Two guides stop the hand chain of a portable hoist from climbing out of its 175 mm pocket wheel near the points where it runs on and off. Each lies parallel to the wheel's axis, 88 mm to one side of it and 39 mm above, where the links sweep to 88.3 mm from the axis and the wheel cover's skirt is 11 mm beyond the guide's centre. From the side plate's outer face, the guide can use an 8.4 mm blind hole 4.5 mm deep, an equal hole through a 1 mm cover lying on the plate, and another through a 1.5 mm cover whose inner face is at 56.5 mm; the chain runs at 39 mm and may press on it with the full 450 N hand pull, in rain and dust, and 6,000 are needed a year.

The guide's centre is 96.3 mm from the wheel's axis and the links reach 88.3 mm, so a 12 mm body leaves about 2 mm. A flat link would have to rise over 11 mm to leave its pocket, and the guide stops it long before.

It is a plain turned pin of C45. Both ends are 8 mm journals in 8.4 mm holes, so the guide can roll with the chain. Its shoulders hold it between the two covers with 0.9 mm of end play, and it needs no fastener: closing the wheel cover traps it.

The inner journal is 5.4 mm long and keeps at least 3.5 mm in the plate wherever the guide floats. The outer one always passes right through its cover.

With 450 N at the chain's plane, the bending moment is about 5.7 N m, or 34 MPa in the 12 mm body.

CAD program (OpenSCAD, mm):

```openscad
// Hand chain guide, with its own axis on z. The side plate's outer face is at z = -32,
// and the brief's distances from that face run toward -z.

$fn = 96;

INSIDE = 26;
PLATE_T = 6;
OUTSIDE = INSIDE + PLATE_T;
GUIDE_D = 12;
GUIDE_JOURNAL = 8;
GUIDE_DEPTH = 4.5;
BRAKE_COVER_T = 1;
WHEEL_COVER_T = 1.5;
WHEEL_COVER_Z = -90;
SKIRT_Z = -OUTSIDE - BRAKE_COVER_T - 0.5;
CHAMFER = 0.6;

// A shaft from its steps [diameter, end], with chamfered ends.
module stepped(start, steps) {
    last = len(steps) - 1;
    r0 = steps[0][0] / 2;
    r1 = steps[last][0] / 2;
    end = steps[last][1];

    outline = [
        for (i = [0 : last])
            let (r = steps[i][0] / 2, z = i == 0 ? start : steps[i - 1][1])
                each [[r, z], [r, steps[i][1]]]
    ];
    middle = [for (i = [1 : len(outline) - 2]) outline[i]];

    rotate_extrude()
        polygon(concat(
            [[0, start], [r0 - CHAMFER, start], [r0, start + CHAMFER]],
            middle,
            [[r1, end - CHAMFER], [r1 - CHAMFER, end], [0, end]]
        ));
}

stepped(WHEEL_COVER_Z - 1.5, [
    [GUIDE_JOURNAL, WHEEL_COVER_Z + WHEEL_COVER_T + 0.4],
    [GUIDE_D, SKIRT_Z],
    [GUIDE_JOURNAL, GUIDE_DEPTH - OUTSIDE - 0.6]
]);
```
